A service hatch in the robot's flank is held by one M4 screw near each end. Behind each screw we need a support that stands on the chassis and takes the screw's thread.

Take as datum the point on the chassis' top face straight below the place where the screw leaves the hatch's back. That place is 59.8 mm up. The hatch's back leans inward by 2.7 degrees as it rises. The chassis has an M4 thread 14 mm inboard of the datum.

The support stands inside the hatch's opening and next to the fuses, so keep it within 10 mm to either side of the screw and 30 mm inboard. A hand steadying the robot may press the middle of the hatch with 40 N, which two supports share. Indoors, dry; 1,200 a year.

An angle of 2 mm aluminium 5052 does this with one laser cut and one bend. The leg leans inward by the hatch's 2.7 degrees, so it lies flat against the back and the screw doesn't twist it.

It is 16 mm wide, to leave the hatch's opening free for a hand. With 20 N at the screw, 60 mm up, the weakest section is at the foot's hole, where 11.5 mm of width are left. It sees 20 x 60 / (11.5 x 2² / 6) = 157 MPa, against a yield strength of about 190.

The foot runs 22 mm inboard and has a 4.5 mm hole over the chassis thread. Sheet of 2 mm is too thin for a lasting M4 thread, and the hatch will be opened often. So the leg has a 5.4 mm hole for a self-clinching nut, drilled in a jig after bending. The leg runs 9 mm past that hole's centre to leave metal round the nut.

The part in build123d (millimetres):

```python
"""Hatch bracket."""

import math
from functools import cache
from build123d import *

BASE = (544, 600, 84)
BOW = 7
WALL = 3
SKIRT_Z, BASE_TOP = 36, 262
COVER_PROFILE = [(0, SKIRT_Z, 0), (-2.5, 90, 6), (-9, 95, 2), (-15, 222, 6), (-22, 227, 2), (-40, BASE_TOP, 8)]
SIDES = (1, -1)
CLEAR = {3: 3.4, 4: 4.5, 5: 5.5, 6: 6.6, 8: 9}  # ISO 273 clearance holes
CLINCH = {4: 5.4, 6: 8.7}  # holes for self-clinching nuts
BRACKET_T = 2
CHASSIS_Z = 100
CHASSIS_T = 5
CHASSIS_TOP = CHASSIS_Z + CHASSIS_T
HATCH_Y = -60
HATCH_Z = 165
HATCH_SUNK = 1.7
HATCH_SCREW = 85
HATCH_BRACKET_W, HATCH_FOOT, HATCH_FOOT_SCREW = 16, 22, 14


def both(points):
    """Points on the right, then their mirror images on the left."""
    return [(side * x, y) for side in SIDES for x, y in points]


def bows(plan):
    """Centre of a plan's corner, and the radii of its side and end faces less the corner's."""
    width, length, corner = plan
    x, y = width / 2 - corner - BOW, length / 2 - corner - BOW
    return x, y, (y * y + BOW * BOW) / (2 * BOW), (x * x + BOW * BOW) / (2 * BOW)


def rounded(corners):
    """A sketch through corners (x, y) or (x, y, radius)."""
    with BuildSketch() as sketch:
        with BuildLine():
            Polyline(*[c[:2] for c in corners], close=True)
        make_face()
        for x, y, *radius in corners:
            if radius and radius[0]:
                fillet(sketch.vertices().sort_by_distance((x, y, 0))[0], radius[0])
    return sketch.sketch


def on_cover(x, z, end=-1, plan=BASE):
    """The plane that touches the base cover's rear (end -1) or front (end 1) at x and z; its y points up."""
    (o0, z0, _), (o1, z1, _) = next(pair for pair in zip(COVER_PROFILE, COVER_PROFILE[1:]) if pair[1][1] > z)
    lean = (o1 - o0) / (z1 - z0)
    big = bows(plan)[3] + plan[2]
    r = big + o0 + lean * (z - z0)
    out = Vector(x / r, end * math.sqrt(1 - (x / r) ** 2))
    return Plane(Vector(0, end * (plan[1] / 2 - big), z) + out * r, x_dir=(-out.Y, out.X, 0), z_dir=(out.X, out.Y, -lean))


def on_flank(y, z):
    """The plane that touches the base cover's left flank."""
    return Plane(Rot(0, 0, 90) * on_cover(y, z, 1, (BASE[1], BASE[0], BASE[2])).location)


def folded(line, width, t=BRACKET_T):
    """A strip along x, bent to a middle line of (y, z) points; its inner radius is one thickness."""
    points = [Vector(*p) for p in line]
    runs = [(b - a).normalized() for a, b in zip(points, points[1:])]
    left, right = [], []
    for k, point in enumerate(points):
        a, b = runs[max(k - 1, 0)], runs[min(k, len(runs) - 1)]
        out = Vector(-a.Y - b.Y, a.X + b.X) * (t / 2 / (1 + a.dot(b)))
        turn = round(a.cross(b).Z, 6)
        left.append((*tuple(point + out)[:2], turn and (t if turn > 0 else 2 * t)))
        right.append((*tuple(point - out)[:2], turn and (2 * t if turn > 0 else t)))
    with BuildPart() as strip:
        with BuildSketch(Plane.YZ):
            add(rounded(left + right[::-1]))
        extrude(amount=width / 2, both=True)
    return strip.part


HATCH_PLANE = on_flank(HATCH_Y, HATCH_Z)
HATCH_BACK, HATCH_HOLES = HATCH_PLANE.offset(-HATCH_SUNK - WALL), both([(HATCH_SCREW, 0)])
HATCH_FEET = [Plane((*tuple(HATCH_BACK.from_local_coords((x, y, 0)))[:2], CHASSIS_TOP), x_dir=-HATCH_PLANE.x_dir).location for x, y in HATCH_HOLES]
HATCH_SEAT = Plane(HATCH_FEET[0].inverse() * HATCH_BACK.location * Pos(HATCH_SCREW, 0))
HATCH_LEG = [HATCH_SEAT.from_local_coords((0, up, -BRACKET_T / 2)) for up in ((BRACKET_T / 2 - HATCH_SEAT.offset(-BRACKET_T / 2).origin.Z) / HATCH_SEAT.y_dir.Z, 9)]
HATCH_LINE = [(-HATCH_FOOT, BRACKET_T / 2), *[(p.Y, p.Z) for p in HATCH_LEG]]


def bracket(line, width, holes, t=BRACKET_T):
    """A bent strip with upright holes, given as (diameter, places)."""
    with BuildPart() as strip:
        add(folded(line, width, t))
        for d, places in holes:
            with Locations(*places):
                Hole(d / 2)
    return strip.part


@cache
def make_hatch_bracket():
    with BuildPart() as angle:
        add(bracket(HATCH_LINE, HATCH_BRACKET_W, [(CLEAR[4], [(0, -HATCH_FOOT_SCREW)])]))
        with Locations(HATCH_SEAT):
            Cylinder(CLINCH[4] / 2, 3 * BRACKET_T, mode=Mode.SUBTRACT)
    return angle.part


result = make_hatch_bracket()
```
